- Liquid end of one piston in a 20 bar buffer pump, up to 100 strokes a minute; 720 a year.
- Datum: the rear face, on the piston's axis.
- It stands on a 50 mm round housing, whose 23.9 mm nose enters the head by 1.5 mm and backs a 16 × 24 × 5 seal.
- The piston is 16 mm across, with a 10 mm stroke. Its narrower tip reaches 23.5 mm at most.
- Four M4 threads lie behind the housing, at ±13.5/±13.5.
- Check valves screw in from below (inlet, M14 × 1) and above (outlet, M12 × 1), with 7 mm of thread. Each holds a cartridge of 8 × 10.5 that must bear on a floor.
- The next head's axis is 60 mm away.
- Bubbles must clear upward. Salt, ethanol, caustic.
- Removed often, from the front.

The seal decides the order of work. Its seat and the cylinder must share the piston's axis, so both are turned in one chucking, in PPSU, which stands the buffers and the caustic.

The seat is 24 mm across and 7.5 mm deep: 1.5 for the nose, 5 for the seal and 1 to spare. The cylinder is 16.6 mm, 0.3 clear round the piston, and ends at 24 mm, half a millimetre past its tip. That keeps dead volume small. The 3 mm valve bores graze this end wall, so bubbles clear there; the seal's open lips may hold a few.

A head of 50 mm leaves 10 mm to its neighbour. Two flats, 46 mm apart, give the valve ports a square mouth, and each port has its floor 10.5 mm down for the cartridge.

Pressure on the 24 mm seat lifts the head with 905 N, or 226 N for each of four M4 screws. Their holes leave 4.8 mm of wall to the seat. Their heads are sunk 4 mm.

The model, in CadQuery:

```python
"""Pump head."""

import cadquery as cq

CLEAR = {2.5: 2.9, 3: 3.4, 4: 4.5, 5: 5.5, 6: 6.6, 10: 11}
BORE = 3  # every liquid passage
PISTON_D = 16
HEAD_D, HEAD_L, HEAD_FLAT, HEAD_EDGE = 50, 34, 23, 1.5
HEAD_SCREWS = [(x, y) for x in (-13.5, 13.5) for y in (-13.5, 13.5)]
HEAD_SINK_D, HEAD_SINK = 7.6, 4
SEAL_D = PISTON_D + 8
SEAL_GROOVE = 6
CYLINDER_D, CYLINDER_L, HEAD_PORT_Z = 16.6, 24, 22.5
OUTLET_THREAD, INLET_THREAD, CHECK_PITCH, CHECK_THREAD_L = 12, 14, 1, 8  # neither check valve fits in the other's place
CARTRIDGE_L = 10.5
RINSE_NOSE = 1.5


def core(d, pitch):
    """The tap drill."""
    return round(d - pitch + 0.001, 1)


HEAD_SEAL = SEAL_GROOVE + RINSE_NOSE
HEAD_OUTSIDE = [(HEAD_D / 2 - 0.5, 0), (HEAD_D / 2, 0.5), (HEAD_D / 2, HEAD_L - HEAD_EDGE), (HEAD_D / 2 - HEAD_EDGE, HEAD_L)]
HEAD_INSIDE = [(SEAL_D / 2 + 0.5, 0), (SEAL_D / 2, 1), (SEAL_D / 2, HEAD_SEAL), (CYLINDER_D / 2, HEAD_SEAL), (CYLINDER_D / 2, CYLINDER_L)]
HEAD_PORTS = [((0, s * HEAD_FLAT, HEAD_PORT_Z), (0, s, 0), d) for s, d in ((1, OUTLET_THREAD), (-1, INLET_THREAD))]

head = (
    cq.Workplane("XZ")
    .polyline(HEAD_OUTSIDE + [(0, HEAD_L), (0, CYLINDER_L)] + HEAD_INSIDE[::-1])
    .close()
    .revolve(360, (0, 0), (0, 1))
    .intersect(cq.Workplane("XY").box(2 * HEAD_D, 2 * HEAD_FLAT, HEAD_L, centered=(True, True, False)))
    .faces(">Z")
    .workplane(origin=(0, 0, HEAD_L))
    .pushPoints(HEAD_SCREWS)
    .cboreHole(CLEAR[4], HEAD_SINK_D, HEAD_SINK)
)

for mouth, normal, d in HEAD_PORTS:
    port = cq.Plane(origin=mouth, xDir=(1, 0, 0), normal=normal)
    for drill, depth in (
        (d, CHECK_THREAD_L),
        (core(d, CHECK_PITCH), CARTRIDGE_L),
        (BORE, HEAD_FLAT - PISTON_D / 4),
    ):
        head = head.cut(cq.Workplane(port).circle(drill / 2).extrude(-depth))

result = head
```
